- This part crosses a packing machine's frame beside a turning column, and holds the inner end of a tray track.
- Datum: the column's axis (x = 0, y = 0) and the floor.
- Column: 80 mm diameter, turning. Keep at least 5 mm clear. A 96 mm ring on it starts 935 mm up.
- Frame sills: inner faces at y = ±620, 80 mm deep, tops at 920.
- Track end: flat face at x = 108, two M8 screws at y = ±250, 862 mm up. Its far end overhangs, so a person leaning there loads this joint with up to 600 N, up or down.
- A position switch's foot stands on a flat at height 920, with two M6 screws at x = 90, y = ±18.
- Screws are put in from outside only.
- Damp, with fruit juice. 20 needed a year.

Between the column at x = 40 and the track at x = 108 there are 68 mm. A 60 mm wide tube with its far face on the track leaves 8 mm to the column, so the beam is centred at x = 78 instead of on the axis.

I choose 80 x 60 x 4 mm S235 tube, set upright. It matches the sills' depth, which gives full-height welds and a top flush at 920 for the switch. With 300 N at each track screw the bending moment is 300 x 370 mm = 111 N m, or about 5 MPa.

The tube is sawn to 1,240 mm and drilled in a jig. Blind rivet nuts take the screws, as the inside can't be reached: two M8 in the side, 18 mm below mid-height, and two M6 on top, 12 mm off the centreline. The only other hole is a 4.5 mm weld vent, which is enough for welding. It is below, as an open hole in the top would let fruit juice into the tube, where it can't be cleaned out.

The model, in build123d:

```python
"""Centre beam. The origin is the middle of the beam: x = 78, y = 0 from the column's axis, and 880 above the floor."""

from build123d import *

TUBE, DEEP, WALL, TUBE_R = 60, 80, 4, 6
IN_X, IN_Y = 700, 620
POST_X = IN_X + TUBE / 2
SILL_Z = 920
HEADER_Z = 1866
DECK_Z = SILL_Z - DEEP
BASE_Z = 100
TRACK_Z = 700
TOP_Z = 2330
CENTRE_X = 78
BEARER_X = (-670, -75)
CHEEK_BOLT = 90
SHEET = 3
STOUT = 4
LOWER_SCREW_Z, UPPER_SCREW_Z = (210, 730), (1990, TOP_Z - TUBE / 2)
SIDE_PANE_Y = (380, 650)
SIDE_PANE_EDGE = (50, 20)
ROOF_SCREW = 50
HOOD_SCREW_X = (800, 1090, 1380)
PAN_SCREW_X = (800, 1380)
CATCH_X = 158
STATION_SCREW = 30
PLATE_SCREW_X = (-60, 50, 160)
GUARD_SCREW = 150
BLOWER_X = 520
BLOWER_BOLT = 125
BEAM_H = 300
BEAM_D = 50
BEAM_Z = 1572
BEAM_TOP = BEAM_Z + BEAM_H / 2
CYLINDER_L = 626
MAST = 70
MAST_TOP = 2270
MAST_Z = BEAM_TOP - CYLINDER_L
CAM_D = 96
TOP_PLATE_SCREW = 100
BRACKET_REACH = 38
BRACKET_SCREW = 18
HOME_X = CAM_D / 2 + 4
ISLAND_Z, ISLAND_SCREW = 2000, 70
HEAD_X = 352
VANE_X = 163
KNOB_X = (-715, BEARER_X[1])
KNOB_Y = 327
APRON_SCREW_Y = (320, 296)
APRON_Z = 819
FUNNEL_EYE_Y = -60
CONVEYOR_W = 444
CONVEYOR_FOOT = 20
DRUM_D = 80
DRUM_Z = 638
BAND_T = 2
BAND_Z = DRUM_Z + DRUM_D / 2 + BAND_T
BED_SCREW_Y = (-380, 380)
BED_SCREW_Z = BAND_Z - 24
NIP_Y = 626.5
NIP_SCREW_Y = 662
NIP_SCREW_Z = (BAND_Z - 22, BAND_Z - 48)
NIP_Z = BAND_Z - 1
TRAY_STROKE = 820
FILL_X = HEAD_X + TRAY_STROKE
TRACK_Y, TRACK_TOP, TRACK_FLANGE, TRACK_NUT_Y = 300, 895, 38, 318
TRACK_BOLT_Y = 284
TRACK_OUT = TRACK_Y + TRACK_FLANGE
WEB_Y = TRACK_OUT - STOUT
TRACK_X = (CENTRE_X + TUBE / 2, FILL_X + HEAD_X - CENTRE_X - TUBE / 2)
END_BOLT_Y = 250
END_BOLT_Z = 862
TIE_X = 423
TIE_SCREWS = (-108, 0, 108)
TIE_SCREW_Z = 745
FASCIA_X = (137, 585)
FASCIA_SCREW = 180
TRACK_CAP_X, TRACK_CAP_SCREW = (590, 756), (-45, 45)
STRIP_SCREW = 60
CABINET_Y = -125
CABINET_BOLTS = (-378, 0, 378)
CABINET_BOLT_Z = (931, 1880)
DIN_Y, DIN_L, DRIVES_Y, DRIVE_EAR = 220, 760, -130, 92
SERVO_DRIVE_X, INVERTER_X = (-330, -230), (-90, 70)
HUB_X = (300, -HEAD_X)
HUB_SCREW = 70
VENT = 4.5
LEAD_IN = 0.5
NUT_HOLE, NUT_GRIP = {5: 7, 6: 9, 8: 11}, {5: SHEET, 6: WALL, 8: WALL}  # blind rivet nuts
X, Y, Z = Vector(1, 0, 0), Vector(0, 1, 0), Vector(0, 0, 1)
ON_BASE = (Align.CENTER, Align.CENTER, Align.MIN)
BOTH = (-1, 1)


def at(point, way=Z, across=None):
    """A place whose z points along way."""
    return Plane(origin=point, x_dir=across, z_dir=way).location


def middle(span):
    return sum(span) / 2


def boss(d, points, way, height, mode=Mode.ADD):
    with Locations(*[at(p, way) for p in points]):
        Cylinder(d / 2, height, align=ON_BASE, mode=mode)


def drill(d, points, way, depth):
    boss(d, points, way, depth, Mode.SUBTRACT)


def countersink(d, points, way, depth=None):
    """A 90 degree cone, d across at the face."""
    depth = depth or d / 2 - 1
    with Locations(*[at(p, way) for p in points]):
        Cone(d / 2, d / 2 - depth, depth, align=ON_BASE, mode=Mode.SUBTRACT)


def seat(d, points, way, depth):
    """A bore with a lead-in."""
    drill(d, points, way, depth)
    countersink(d + 2 * LEAD_IN, points, way, 2 * LEAD_IN)


def tube(plane, long, high=TUBE, wide=TUBE, wall=WALL, r=TUBE_R):
    """Hollow section about the origin, with a vent for welding."""
    with BuildSketch(plane.offset(-long / 2)) as section:
        RectangleRounded(wide, high, r)
        RectangleRounded(wide - 2 * wall, high - 2 * wall, r - wall, mode=Mode.SUBTRACT)
    extrude(section.sketch, long)
    drill(VENT, [plane.from_local_coords((0, -high / 2, long / 2 - 100))], plane.y_dir, wall)


SIDE_PANE_SCREW_Y = (SIDE_PANE_Y[0] + SIDE_PANE_EDGE[0], SIDE_PANE_Y[1] - SIDE_PANE_EDGE[0])


def track_nuts(side, top_screws):
    start = TRACK_X[0]
    tops = top_screws + [middle(TRACK_CAP_X) + x for x in TRACK_CAP_SCREW] + list(HOOD_SCREW_X)
    return [(8, [(TIE_X + x - start, 0, TIE_SCREW_Z - TRACK_Z) for x in TIE_SCREWS], Y * -side),
            (6, [(x - start, side * (TRACK_NUT_Y - WEB_Y), TRACK_TOP - TRACK_Z) for x in tops], Z),
            (6, [(x - start, side * (TRACK_BOLT_Y - WEB_Y), 0) for x in PAN_SCREW_X], -Z)]


DRIVE_SCREWS = [(x, DRIVES_Y + k * DRIVE_EAR) for x in SERVO_DRIVE_X + INVERTER_X for k in BOTH]
DIN_SCREWS = [(k * (DIN_L / 2 - 10), DIN_Y) for k in BOTH]
RIVET_NUTS = {  # in walls thinner than the screw: thread, places, and the way the face looks
    "Post": [(6, [way * TUBE / 2 + Z * (z - middle((BASE_Z, TOP_Z))) for z in LOWER_SCREW_Z + UPPER_SCREW_Z], way) for way in (X, Y)],
    "Top rail": [(6, [(0, k * ROOF_SCREW, TUBE / 2) for k in BOTH], Z)],
    "Sill": [(6, [(k * STATION_SCREW, -TUBE / 2, 0) for k in BOTH], -Y)],
    "Header": [(6, [(k * CATCH_X, TUBE / 2, 0) for k in BOTH], Y)],
    "Cabinet header": [(8, [(-TUBE / 2, CABINET_Y + y, CABINET_BOLT_Z[1] - HEADER_Z - DEEP / 2) for y in CABINET_BOLTS], -X),
                       (6, [(-TUBE / 2, y, 0) for y in SIDE_PANE_SCREW_Y], -X)],
    "Cabinet sill": [(8, [(KNOB_X[0] + POST_X, k * KNOB_Y, TUBE / 2) for k in BOTH], Z), (6, [(-TUBE / 2, y, 0) for y in SIDE_PANE_SCREW_Y], -X)],
    "Sill stub": [(8, [(0, k * CHEEK_BOLT, DEEP / 2) for k in BOTH], Z)],
    "Centre beam": [(6, [(HOME_X + BRACKET_REACH - CENTRE_X, k * BRACKET_SCREW, DEEP / 2) for k in BOTH], Z),
                    (8, [(TUBE / 2, k * END_BOLT_Y, END_BOLT_Z - DECK_Z - DEEP / 2) for k in BOTH], X)],
    "Bearer": [(8, [(0, k * KNOB_Y, TUBE / 2) for k in BOTH], Z), (6, [(0, FUNNEL_EYE_Y + k * STATION_SCREW, TUBE / 2) for k in BOTH], Z),
               (6, [(TUBE / 2, k * y, APRON_Z - DECK_Z + TUBE / 2) for y in APRON_SCREW_Y for k in BOTH], X)],
    "Track beam": [(8, [(0, k * TRACK_BOLT_Y, TUBE / 2) for k in BOTH], Z)],
    "Drive beam": [(8, [(x, 0, TUBE / 2) for x in (*PLATE_SCREW_X, *(-HEAD_X + k * (CONVEYOR_W / 2 + CONVEYOR_FOOT) for k in BOTH))], Z),
                   (6, [(k * GUARD_SCREW, 0, -TUBE / 2) for k in BOTH], -Z), (6, [(x + k * HUB_SCREW, TUBE / 2, 0) for x in HUB_X for k in BOTH], Y)],
    "Blower beam": [(8, [(BLOWER_X + k * BLOWER_BOLT, 0, TUBE / 2) for k in BOTH], Z)],
    "Mast": [(6, [(0, MAST / 2, ISLAND_Z - middle((MAST_Z, MAST_TOP)) + k * ISLAND_SCREW) for k in BOTH], Y)],
    "Beam": [(8, [(k * TOP_PLATE_SCREW, -BEAM_D / 2, BEAM_H / 2) for k in BOTH], Z),
             (6, [(side * VANE_X + k * BRACKET_SCREW, -BEAM_D / 2, BEAM_H / 2) for side in BOTH for k in BOTH], Z)],
    "Front track side": track_nuts(-1, [middle(FASCIA_X) + k * FASCIA_SCREW for k in BOTH]),
    "Rear track side": track_nuts(1, [HEAD_X + k * STRIP_SCREW for k in BOTH]),
    "Slider bed": [(5, [(k * CONVEYOR_W / 2, y, BED_SCREW_Z - BAND_Z + BAND_T) for y in BED_SCREW_Y], X * k) for k in BOTH],
    "Nip guard": [(5, [(k * CONVEYOR_W / 2, NIP_SCREW_Y - NIP_Y, z - NIP_Z) for z in NIP_SCREW_Z], X * k) for k in BOTH],
    "Backplate": [(5, [(x, y, SHEET) for x, y in DRIVE_SCREWS + DIN_SCREWS], Z)],
}


def nut_seats(piece):
    for d, points, out in RIVET_NUTS[piece]:
        seat(NUT_HOLE[d], points, -out, NUT_GRIP[d])


with BuildPart() as beam:
    tube(Plane.XZ, 2 * IN_Y, DEEP)
    nut_seats("Centre beam")

result = beam.part
```
